This shaft carries the last wrist drive of a robot through its forearm, inside a tube of 20 mm bore. Positions run forward from the driving wheel's rear face.

- Wheel: 0 to 27, bore 15, key 5 x 5 x 25, drawn forward by an M5 screw and washer at the rear.
- Bearing 6202: 27 to 38, then a 0.5 mm shim.
- Bronze bush, bore 16.05: 797 to 817.
- Bearing 6002: 905.5 to 914.5, with a mitre gear of 15 mm bore against its front.
- A 4 mm cross pin at 919.5 holds the gear. The shaft must end by 930, clear of the mating gear's shaft.
- Torque to 20 N m, speed to 2,500 rpm.
- Runs in grease.
- 1,500 a year.

Whirling settles the diameter. The bush shortens the free span to 775 mm, and a 16 mm shaft on simple supports there whirls at about 3,250 rpm, above the 2,500 asked. Without the bush, the bearings' 877 mm span would bring that down to about 2,500.

The middle therefore stays 16 mm, as the bright bar comes. Only the ends are ground to 15.006 mm for the bearings, which leaves a 0.5 mm shoulder at each: one for the shim, one for the front bearing.

Strength is ample. The 3 mm keyseat leaves at least a 12 mm core, with 16 x 20,000 / (π x 12³) = 59 MPa in shear. Under full torque the shaft winds up by about 2°.

It is 928.5 mm long, sawn from 42CrMo4. The rear end has an M5 thread 12 mm deep, and the pin's hole is reamed.

The part in build123d (millimetres):

```python
"""Twist shaft. It lies along Z, which runs forward; the driving wheel's rear face is at z = 81, so the brief's positions are z - 81."""

import math
from typing import NamedTuple
from build123d import *

FOREARM_LENGTH = 1025
X, Y, Z = Vector(1, 0, 0), Vector(0, 1, 0), Vector(0, 0, 1)
ORIGIN = (0, 0, 0)
PITCH = {3: 0.5, 4: 0.7, 5: 0.8, 6: 1, 8: 1.25, 10: 1.5, 12: 1.75, 16: 2, 20: 2.5}
LEAD = 0.5  # lead-in chamfer
SNUG = 0.012  # interference of a bearing's ring: k5 on a shaft, N7 in a bore
DRILL_POINT = 140


class Holes(NamedTuple):
    """Like holes in a face that looks along up. kind: drill, tap or ream. sink: a counterbore (d, depth) or countersink (d,). beyond: how much further the drill goes."""
    spots: list
    up: Vector
    d: float
    depth: float
    kind: str = "drill"
    through: bool = True
    sink: tuple = ()
    beyond: float = 0


class Seat(NamedTuple):
    """A round machined floor at `at`, with its wall; rough and cored: what the casting leaves open in floor and wall. A fit has a lead-in."""
    at: tuple
    up: Vector
    d: float
    height: float
    rough: float = 0
    fit: bool = False
    cored: float = 0


class Flat(NamedTuple):
    """A face that is milled right across."""
    at: tuple
    up: Vector
    size: tuple
    height: float


class Key(NamedTuple):
    """A parallel key to DIN 6885; seat is its depth in the shaft, gap the room over its back."""
    w: float
    h: float
    length: float
    seat: float
    gap: float = 0.3

    def reach(self, d):
        return d / 2 + self.h - self.seat + self.gap


def face_at(at, up):
    return Plane(at, x_dir=Y if abs(up.X) > 0.99 else X if abs(up.X) < 0.01 else up.cross(Z), z_dir=up)


def on(at, up=Z, turn=0):
    return face_at(at, up).location * Rot(0, 0, turn)


def tapped(spots, up, d, depth, through=False):
    return Holes(spots, up, d, depth, "tap", through)


def box(x0, x1, y0, y1, r=0):
    return [(x0, y0, r), (x1, y0, r), (x1, y1, r), (x0, y1, r)]


def outline(corners):
    """A sketch through corners (x, y), (x, y, radius), or (x, y, "arc") for a point that an arc passes through."""
    marks = []
    for before, corner, after in zip([corners[-1], *corners], corners, [*corners[1:], corners[0]]):
        here, r = Vector(corner[:2]), corner[2] if len(corner) > 2 else 0
        if r and r != "arc":
            a, b = (Vector(before[:2]) - here).normalized(), (Vector(after[:2]) - here).normalized()
            half = math.radians(a.get_angle(b)) / 2
            marks += [(here + a * r / math.tan(half), False), (here + (a + b).normalized() * (r / math.sin(half) - r), True), (here + b * r / math.tan(half), False)]
        else:
            marks.append((here, r == "arc"))
    edges = [Edge.make_three_point_arc(a, b, c) if bowed else Edge.make_line(a, b)
             for (a, skip), (b, bowed), (c, _) in zip(marks, marks[1:] + marks[:1], marks[2:] + marks[:2]) if not skip and (b - a).length > 1e-6]
    anticlockwise = sum(a.cross(b).Z for (a, _), (b, _) in zip(marks, marks[1:] + marks[:1])) > 0
    return Face(Wire(edges)) if anticlockwise else outline(corners[::-1])


def stadium(x0, x1, r):
    return [(x0, -r), (x1, -r), (x1 + r, 0, "arc"), (x1, r), (x0, r), (x0 - r, 0, "arc")]


def chamfered(profile):
    """A turned profile (r, z, chamfer) as plain corners; a negative chamfer is a radius."""
    corners = []
    for before, corner, after in zip([profile[-1], *profile], profile, [*profile[1:], profile[0]]):
        here, size = Vector(corner[:2]), corner[2] if len(corner) > 2 else 0
        if size > 0:
            corners += [tuple(here + (Vector(other[:2]) - here).normalized() * size)[:2] for other in (before, after)]
        else:
            corners.append((*corner[:2], -size))
    return corners


def turn(profile, at=ORIGIN, up=Z, mode=Mode.ADD):
    revolve(on(at, up) * Plane.XZ.location * outline(chamfered(profile)), Axis(at, up), mode=mode)


def drill_size(holes):
    return {"drill": holes.d, "ream": holes.d - (0.2 if holes.d < 13 else 0.5), "tap": round(holes.d - PITCH.get(holes.d, 0) + 0.01, 1)}[holes.kind]


def drilled_depth(holes):
    return holes.depth + holes.beyond + {"drill": 0, "ream": 1, "tap": 2 * PITCH.get(holes.d, 1)}[holes.kind]


def hole_form(holes):
    r = holes.d / 2
    core = drill_size(holes) / 2
    if len(holes.sink) == 2:
        mouth = [(holes.sink[0] / 2, 0), (holes.sink[0] / 2, -holes.sink[1]), (r, -holes.sink[1])]
    else:
        mouth = [(holes.sink[0] / 2, 0), (r, r - holes.sink[0] / 2)] if holes.sink else [(r, 0)]
    deep = drilled_depth(holes)
    point = [(core, -holes.depth), (core, -deep), (0, -deep - core / math.tan(math.radians(DRILL_POINT / 2)))]
    return revolved([(0, 0), *mouth, (r, -holes.depth), *([(0, -holes.depth)] if holes.through else point)])


def revolved(profile):
    return Solid.revolve(Plane.XZ * outline(profile), 360, Axis.Z)


def machine(*features):
    """Takes flats and seats, then holes, out of the piece that is being built."""
    faces, holes = [], []
    for feature in features:
        if isinstance(feature, Flat):
            u, v = feature.size
            faces.append(on(feature.at, feature.up) * Solid.extrude(outline(box(-u / 2, u / 2, -v / 2, v / 2)), Z * feature.height))
        elif isinstance(feature, Seat):
            r, h = feature.d / 2, feature.height
            faces.append(on(feature.at, feature.up) * revolved([(0, 0), (r, 0), *([(r, h - LEAD), (r + LEAD, h)] if feature.fit else [(r, h)]), (0, h)]))
        else:
            form = hole_form(feature)
            holes += [on(spot, feature.up) * form for spot in feature.spots]
    for cutters in filter(None, (faces, holes)):
        add(cutters, mode=Mode.SUBTRACT)


def key_place(key, d, z):
    return Plane((d / 2 - key.seat, 0, z), x_dir=Z, z_dir=X).location


def key_outline(key):
    return outline(stadium((key.w - key.length) / 2, (key.length - key.w) / 2, key.w / 2))


def keyseat(key, d, z, mode=Mode.SUBTRACT):
    extrude(key_place(key, d, z) * key_outline(key), key.h, dir=X, mode=mode)


SHAFT_KEY = Key(5, 5, 25, 3)
SHAFT_D = 15
SHAFT_SEAT = SHAFT_D + SNUG / 2  # 15 k5
PIN_D = 4
PIN_AT = 24.5
SHIM = 0.5
BEARINGS = {"6820": (100, 125, 13), "6910": (50, 72, 12), "6909": (45, 68, 12), "6809": (45, 58, 7), "6806": (30, 42, 7), "6202": (15, 35, 11), "6002": (15, 32, 9)}
WHEEL_X = {"Twist": 81, "Bend": 97, "Roll": 115}
TWIST_TAIL_X = 108


class Mitre(NamedTuple):
    """A straight mitre gear with its apex at the origin; face is measured along the cone, and the hub (d, back) along z."""
    teeth: int
    face: float
    hub: tuple
    bore: float


TWIST_MITRE = Mitre(20, 9, (24, 29.5), SHAFT_D)
MITRE_SEAT, SHAFT_TIP = TWIST_MITRE.hub[1] + SHIM, 15
MITRE_RIB = MITRE_SEAT + BEARINGS["6002"][2]
TWIST_STOCK = 16
TWIST_ENDS = (WHEEL_X["Twist"] + 0.5, FOREARM_LENGTH - SHAFT_TIP)
TWIST_STEPS = (TWIST_TAIL_X + BEARINGS["6202"][2] + SHIM, FOREARM_LENGTH - MITRE_RIB + SHIM)
TWIST_KEY = TWIST_TAIL_X - 13
TWIST_SHAFT_HOLES = [tapped([(0, 0, TWIST_ENDS[0])], -Z, 5, 12), Holes([(SHAFT_D / 2 + LEAD, 0, FOREARM_LENGTH - PIN_AT)], X, PIN_D, SHAFT_D + 2 * LEAD, "ream")]


def stepped(ends, steps, d, middle):
    return [(d / 2, ends[0], 0.3), (d / 2, steps[0]), (middle / 2, steps[0]), (middle / 2, steps[1]), (d / 2, steps[1]), (d / 2, ends[1], 0.3)]


with BuildPart() as piece:
    turn([(0, TWIST_ENDS[0]), *stepped(TWIST_ENDS, TWIST_STEPS, SHAFT_SEAT, TWIST_STOCK), (0, TWIST_ENDS[1])])
    keyseat(SHAFT_KEY, SHAFT_D, TWIST_KEY)
    machine(*TWIST_SHAFT_HOLES)

result = piece.part
```
